A foot support tilts on two discs, and inside each disc sits the journal that it turns on; 400 are needed a year. Measured from the face of the aluminium spacer that holds the journal, the spacer has a 12 mm bore 4 mm deep with an M8 thread below it; outward come a 1.5 mm friction disc and the 16 mm thick pivot disc, bored 12 H7 and countersunk at 90° to 18.5 mm on its outer face. On one side an M8 countersunk screw is tightened for good, and the disc must keep 0.25 mm of end float. On the other side an M8 stud passes through and its knob must clamp the disc itself. The foot weighs 12 N and turns by hand.

The same sleeve has to be a solid stop for the screw on one side and stay out of the way on the other, and its length settles both. At 18 mm, with 4 mm in the spacer, it reaches 14 mm out, which is 3.5 mm short of the disc's outer face, so the knob always grips the disc.

On the fixed side the screw's head seats in an 11 mm countersink in the sleeve's end. At that depth its cone stands 0.25 mm clear of the disc's own countersink, which is the float asked for.

The sleeve is turned from free-cutting steel in one chucking and zinc plated. The seat is 12.05 mm, pressed into the 12 mm bore, with a 0.4 mm lead; the journal is 11.9 mm and runs with 0.1 mm of play. The 8.4 mm bore clears M8 and leaves a 1.75 mm wall.

The part in build123d (millimetres):

```python
"""Pivot sleeve. z runs outward from its pressed end, which sits 4 mm below the spacer's face."""

from build123d import *

PIVOT_D, PIVOT_PLAY, PIVOT_PRESS, PIVOT_SEAT, PIVOT_L = 12, 0.1, 0.05, 4, 18  # each disc turns on a sleeve that is pressed into its spacer
PIVOT_BORE = 8.4
PIVOT_MOUTH = 11


def turned(*profile):
    """A solid of revolution about z through (radius, z) corners."""
    with BuildPart() as part:
        with BuildSketch(Plane.XZ):
            Polygon(*profile, align=None)
        revolve(axis=Axis.Z)
    return part.part


JOURNAL_R, PRESS_R = (PIVOT_D - PIVOT_PLAY) / 2, (PIVOT_D + PIVOT_PRESS) / 2
PIVOT_OUTSIDE = ((PRESS_R - 0.4, 0), (PRESS_R, 0.4), (PRESS_R, PIVOT_SEAT - 0.3), (JOURNAL_R, PIVOT_SEAT), (JOURNAL_R, PIVOT_L - 0.3), (JOURNAL_R - 0.2, PIVOT_L))
PIVOT_SINK = ((PIVOT_MOUTH / 2, PIVOT_L), (PIVOT_BORE / 2, PIVOT_L - (PIVOT_MOUTH - PIVOT_BORE) / 2))

result = turned((PIVOT_BORE / 2, 0), *PIVOT_OUTSIDE, *PIVOT_SINK)
```
